- Top member of a glazed guard door. Four doors per machine, two of each hand; 120 rails a year.
- Between two uprights 30 wide, in a door 496 wide overall. An M6 × 35 screw comes through each upright on the rail's centreline, with 22 mm of upright under its head.
- Below it: a 5 mm acrylic pane, which needs at least 6 mm of hold and must be free to grow.
- On the inner face: a door-switch actuator, 48 × 20, with two M3 screws 20 apart. Its middle is 31 from the rail's end at the door's free side.
- A magnet holds the actuator with 40 N when the door is shut.
- The rail's front and back are to be flush with the 30 mm uprights.

The door is 496 wide and the uprights take 60, so the rail is 436 long. It is sawn from 30 × 30 aluminium profile, then drilled and tapped in a jig.

The profile has a slot 5.4 wide and 7 deep on two opposite sides. The lower one holds the pane with a little room to grow. Because the upper one is the same, a rail turned end for end serves a door of the other hand, and one part does for all four.

The core is tapped M6, 16 deep, at both ends; the screws use 35 - 22 = 13 mm of it.

The actuator's M3 threads are 7 deep, 21 and 41 from one end. They sit over the profile's 8 mm middle web, where there is solid metal, and not over its hollow chambers.

The model, in build123d:

```python
"""Side door top rail."""

import math
from build123d import *

UP = Vector(0, 0, 1)
DOWN = Vector(0, 0, -1)
FRONT = Vector(0, -1, 0)
SIDES = (-1, 1)
PITCH = {3: 0.5, 4: 0.7, 5: 0.8, 6: 1, 8: 1.25, 10: 1.5, 12: 1.75, 9.73: 0.907}
CORE = {3: 2.5, 4: 3.3, 5: 4.2, 6: 5, 8: 6.8, 10: 8.5, 12: 10.2, 9.73: 8.8}
DEPTH = 1100
PROFILE = 50
SIDE_RAIL = DEPTH - 2 * PROFILE
DOOR_BAR = 30
DOOR_GAP = 2
DOOR_SLOT = 5.4
DOOR_SLOT_DEPTH = 7
DOOR_WEB = 8
SIDE_DOOR_W = SIDE_RAIL / 2 - 2 * DOOR_GAP
CATCH_X = 63
STRIKE_SCREWS = (-10, 10)
CUT = Mode.SUBTRACT


def spot(at=(0, 0, 0), z=UP, x=None, y=None):
    return Plane(Vector(at), x_dir=x if y is None else y.cross(z), z_dir=z).location


def four(u, v):
    return [(a * u, b * v) for a in SIDES for b in SIDES]


def rectangle(w, h, r=0, at=(0, 0)):
    return [(at[0] + a * w / 2, at[1] + b * h / 2, r) for a, b in ((-1, -1), (1, -1), (1, 1), (-1, 1))]


def mirrored(half):
    return [*half, *[(-p[0], *p[1:]) for p in reversed(half)]]


def outline(corners):
    """A sketch through corners (u, v) or (u, v, radius)."""
    runs = []
    for before, corner, after in zip([corners[-1], *corners], corners, [*corners[1:], corners[0]]):
        here, radius = Vector(*corner[:2]), corner[2] if len(corner) > 2 else 0
        a, b = (Vector(*before[:2]) - here).normalized(), (Vector(*after[:2]) - here).normalized()
        half = math.radians(a.get_angle(b)) / 2
        reach = radius / math.tan(half)
        runs.append((here + a * reach, here + (a + b).normalized() * (radius / math.sin(half) - radius), here + b * reach) if radius else (here,))
    edges = []
    for run, following in zip(runs, [*runs[1:], runs[0]]):
        if len(run) == 3:
            edges.append(Edge.make_three_point_arc(*run))
        if (run[-1] - following[0]).length > 1e-6:
            edges.append(Edge.make_line(run[-1], following[0]))
    return Face(Wire(edges))


def prism(corners, start, end, plane=Plane.XY, mode=Mode.ADD):
    extrude(plane.offset(start) * outline(corners), end - start, dir=plane.z_dir, mode=mode)


def rods(points, way, d, length, mode=Mode.ADD):
    with Locations(*[spot(p, way) for p in points]):
        Cylinder(d / 2, length, align=(Align.CENTER, Align.CENTER, Align.MIN), mode=mode)


def cones(points, way, d, length):
    with Locations(*[spot(p, way) for p in points]):
        Cone(d / 2, 0, length, align=(Align.CENTER, Align.CENTER, Align.MIN), mode=CUT)


def tap(points, way, d, depth, blind=False):
    rods(points, way, d, depth, CUT)
    if blind:
        rods(points, way, CORE[d], depth + 3 * PITCH[d], CUT)
        cones([Vector(p) + way * (depth + 3 * PITCH[d]) for p in points], way, CORE[d], 0.3 * CORE[d])


def bar(section, length, voids=(), core=0):
    """A length of one section, along z about the origin."""
    prism(section, -length / 2, length / 2)
    for void in voids:
        prism(void, -length / 2, length / 2, mode=CUT)
    if core:
        Cylinder(core / 2, length, rotation=(0, 0, 45), mode=CUT)


def door_section():
    half, void_h = DOOR_BAR / 2, DOOR_BAR / 2 - DOOR_SLOT / 2 - 3
    side = [(half, -half, 1.5), (half, -DOOR_SLOT / 2), (half - DOOR_SLOT_DEPTH, -DOOR_SLOT / 2), (half - DOOR_SLOT_DEPTH, DOOR_SLOT / 2), (half, DOOR_SLOT / 2), (half, half, 1.5)]
    void_w = half - 1.5 - DOOR_WEB / 2
    voids = [rectangle(void_w, void_h, 0, at) for at in four((DOOR_WEB + void_w) / 2, half - 1.5 - void_h / 2)]
    return mirrored(side), voids


width = SIDE_DOOR_W
strike = True

length, (section, voids) = width - 2 * DOOR_BAR, door_section()
with BuildPart() as part:
    bar(section, length, voids, CORE[6])
    for end in SIDES:
        tap([(0, 0, end * length / 2)], DOWN * end, 6, 16)
    if strike:
        tap([(0, DOOR_BAR / 2, length / 2 + DOOR_BAR + DOOR_GAP - CATCH_X + z) for z in STRIKE_SCREWS], FRONT, 3, 7, blind=True)

result = part.part
```
